- Leads compressed air from a compressor's aftercooler down into its receiver.
- Datum: the floor under the deck's middle; x right, y back, z up, in mm.
- Lower end: elbow fitting, tube stop at (−321, −230, 569), tube upward. Upper end: straight fitting, tube stop at (195, −185, 1482), tube toward −x. Both are cutting-ring fittings for 20 mm tube, with nuts 25 long.
- It passes a deck window at z = 650, from x = −421 to −221 and y = −315 to −193.
- It enters the cabinet through a Ø44 hole in the left wall, at x = −158, y = −185, z = 1482. The wall is slid on from the right, over the mounted pipe.
- Inside, a fan reaches up to z = 1463 below it.
- 1.1 m³/min of free air, wet, at 16 bar; 24 bar on test. Water must not collect in it.
- Yearly need: 600.

The wall has to slide over the mounted pipe, so the upper leg must be straight and level. It runs 476 mm from its bend to the cooler's fitting, through the middle of the wall's hole and 9 mm above the fan.

The two fittings are 45 mm apart in depth. A 13° bend at z = 1290 takes that up within the upright leg, so two bends are enough for the whole pipe. From the level leg it only falls, and water runs on into the receiver.

I bend it from one S235 tube of 20 × 2 mm, zinc plated against rust. One piece has no joints between its end fittings that could leak. The 16 mm bore passes 1.1 m³/min, compressed 17 times, at 5.4 m/s. Hoop stress on test is 2.4 × 8 / 2 = 10 MPa. Both bends have a 40 mm radius, twice the tube's diameter.

The part in CadQuery (millimetres):

```python
"""Delivery pipe. Its origin is the middle of its lower end, at (-321, -230, 569) from the brief's datum; the axes are the same."""

import math

import cadquery as cq

PIPE_X = -321  # plane of the upright leg, through the middle of the deck window
PORT_Y, PORT_Z = 202, 535  # faces of the inlet and outlet sockets
DECK_Z = 650
COOLER_X = 480
COOLER_Z = 810
COOLER_L = 530
AIR_PORT_Y = -185
AIR_PORT_Z = 22
TUBE_D, TUBE_BORE, TUBE_BEND = 20, 16, 40  # ISO 8434-1 size 20S, nuts M30 x 2
ELBOW_ARM = 28
ELBOW_SEAT = 34
UNION_SEAT = 20
KINK_Z = 1290

ELBOW_END = cq.Vector(PIPE_X, -PORT_Y - ELBOW_ARM, PORT_Z + ELBOW_SEAT)  # receiver inlet
UNION_END = cq.Vector(
    COOLER_X - COOLER_L / 2 - UNION_SEAT, AIR_PORT_Y, DECK_Z + COOLER_Z + AIR_PORT_Z
)  # aftercooler outlet
DELIVERY_PIPE = [
    ELBOW_END,
    cq.Vector(PIPE_X, ELBOW_END.y, KINK_Z),
    cq.Vector(PIPE_X, AIR_PORT_Y, UNION_END.z),
    UNION_END,
]

path = [p - DELIVERY_PIPE[0] for p in DELIVERY_PIPE]

# centre line: straight runs joined by tangent bends
edges = []
start = path[0]
for before, corner, after in zip(path, path[1:], path[2:]):
    back = (before - corner).normalized()
    ahead = (after - corner).normalized()
    setback = TUBE_BEND / math.tan(back.getAngle(ahead) / 2)
    bend_start = corner + back * setback
    bend_end = corner + ahead * setback
    edges.append(cq.Edge.makeLine(start, bend_start))
    edges.append(cq.Edge.makeTangentArc(bend_start, back * -1, bend_end))
    start = bend_end
edges.append(cq.Edge.makeLine(start, path[-1]))
line = cq.Wire.assembleEdges(edges)

result = cq.Workplane("XY").circle(TUBE_D / 2).circle(TUBE_BORE / 2).sweep(line)
```
